Two flexing leads, 5 mm thick, enter a robot's wrist through a hollow steel stub that turns ±110°. They must wind on and off with the stub and not twist, so a drum on its end has to grip them and lead them inside.

From the stub's end face: its bore is 38 mm, and three M3 threads 8 mm deep lie on a 45 mm circle. The leads arrive one above the other, between 2 and 12 mm up, and wind at a mean radius of 30 mm. Seen from the cover, with the stub in mid-travel and one of its three threads at three o'clock, they come in from the left along the top, under a straight wall of the tray 33 mm above the stub's axis, and wind on clockwise. A fixed tray surrounds the drum with a round hole of radius 33, and a cover lies 15.8 mm up. The leads already have plugs at both ends, so they can't be threaded through a closed hole. They allow moving bends down to 25 mm. We build 600 robots a year.

The leads have to be laid in sideways, which calls for a curved channel that is open towards the stub. With flanges above and below the winding as well, a mould would need slides, so the drum is sintered from PA12 powder without any tool.

The barrel has a radius of 27.5 mm, which puts the leads' middle at 30. Flanges of 32.5 mm keep them on it and turn with 0.5 mm of air in the tray. The top is 13.7 mm above the stub, clear of the cover.

From the rim the channel curves inward at R17 to a pocket over the stub's bore. That is tighter than a moving bend may be, but the leads don't move there: the channel is 4.8 mm wide and grips them. The drum is simply pressed down over them.

In mid-travel the channel's mouth lies 20° anticlockwise of the stub's thread at seven o'clock, seen from the cover. The leads then lie 190° round the drum, and 300° once the stub has wound on its 110°. There the channel passes under the incoming leads, and between its inner wall and the tray's 11.9 mm is left for two thicknesses of 5, with 1.4 mm between them. With the mouth in line with that thread it would be only 8.4 mm, and the drum would nip the leads. The 20° also mean that the leads are laid 10 mm shorter between tray and drum.

A 37.7 mm pilot centres it in the bore, and two M3 screws with sunk heads hold it, which is enough for a drum that carries only the leads. The thread at seven o'clock stays empty, as the room for a head there would leave a wall of only 0.3 mm beside the channel.

The model, in CadQuery:

```python
"""Lead drum. z = 0 lies 0.5 above the stub's end face, and z rises away from the stub."""

import math
import cadquery as cq

CLEARANCE = {3: 3.4, 4: 4.5, 5: 5.5, 6: 6.6, 8: 9, 10: 11}
FLEX_LEAD, LEAD_GRIP = 5, 0.2  # thickness of the two leads, rated for moving bends of five diameters; a channel that grips them is so much narrower
CABLE_SIDE = -60
STUB_SEAT_Y = -37
STUB_LENGTH = 22.5
STUB_BORE = 38
WIND_R = 30
WRAP_R = 38
TRAY_FLOOR = 1.5
TRAY_PLAY = 0.5
CHANNEL_R, CHANNEL_END, CHANNEL_SWEEP, DRUM_PCD, DRUM_HEADS = 17, -120, 150, 45, 5.5  # the drum's channel meets its rim at that angle
DRUM_TURN = 20  # then the drum, but not its screws, is turned so far anticlockwise on the stub, or it would nip the incoming leads


def polar(r, degrees):
    return r * math.cos(math.radians(degrees)), r * math.sin(math.radians(degrees))


def ring(pcd, count, start=0):
    return [polar(pcd / 2, start + 360 * k / count) for k in range(count)]


DRUM_SCREWS = ring(DRUM_PCD, 3, -DRUM_TURN)[:2]  # the stub's third thread stays empty: a head there would all but meet the channel

STUB_END = CABLE_SIDE - STUB_SEAT_Y + STUB_LENGTH
LEADS_TOP, CHANNEL_HALF = TRAY_FLOOR + 2 * FLEX_LEAD, (FLEX_LEAD - LEAD_GRIP) / 2  # the two lie one on the other
DRUM_FLANGE_R, CHANNEL_CENTRE = WIND_R + FLEX_LEAD / 2, polar(WIND_R - CHANNEL_R, CHANNEL_END)
CHANNEL_START = tuple(a + b for a, b in zip(CHANNEL_CENTRE, polar(CHANNEL_R, CHANNEL_END - CHANNEL_SWEEP)))

barrel, pilot, top, (x, y) = WIND_R - FLEX_LEAD / 2, STUB_BORE / 2 - 0.15, LEADS_TOP + TRAY_PLAY, CHANNEL_START

drum = (
    cq.Workplane("XZ")
    .polyline([(0, STUB_END - 3), (pilot - 0.5, STUB_END - 3), (pilot, STUB_END - 2.5), (pilot, STUB_END), (DRUM_FLANGE_R, STUB_END), (DRUM_FLANGE_R, TRAY_FLOOR),
               (barrel, TRAY_FLOOR), (barrel, top), (DRUM_FLANGE_R, top), (DRUM_FLANGE_R, top + 1.2), (0, top + 1.2)])
    .close()
    .revolve(360, (0, 0), (0, 1))
)

# the channel is open below, so that the drum is pressed down over the leads
for low, sweep in ((TRAY_FLOOR, CHANNEL_SWEEP), (-5, CHANNEL_SWEEP - 55)):
    channel = (
        cq.Workplane("XZ")
        .moveTo(CHANNEL_R, (low + LEADS_TOP) / 2)
        .rect(2 * CHANNEL_HALF, LEADS_TOP - low)
        .revolve(sweep, (0, 0), (0, 1))
        .rotate((0, 0, 0), (0, 0, 1), CHANNEL_END - CHANNEL_SWEEP)
        .translate((*CHANNEL_CENTRE, 0))
    )
    drum = drum.cut(channel)

notch = (
    cq.Workplane("XY", origin=(0, 0, -5))
    .moveTo((barrel - 1 + WRAP_R) / 2, 0)
    .rect(WRAP_R - barrel + 1, 10)
    .extrude(TRAY_FLOOR + 5)
    .rotate((0, 0, 0), (0, 0, 1), CHANNEL_END - 38)
)

# way out of the stub
way_out = (
    cq.Workplane("XY", origin=(x - 1, y - 5.5, -5))
    .box(pilot - 2.5 - (x - 1), 8.5, LEADS_TOP + 5, centered=False)
    .edges("|Z and >X")
    .fillet(4)
)

drum = (
    drum.cut(notch)
    .cut(way_out)
    .copyWorkplane(cq.Workplane("XY", origin=(0, 0, top + 1.2)))
    .pushPoints(DRUM_SCREWS)
    .cboreHole(CLEARANCE[3], 2 * 3.1, top + 1.2 - DRUM_HEADS)
)

result = drum.rotate((0, 0, 0), (0, 0, 1), DRUM_TURN)  # x points to the stub's thread at three o'clock
```
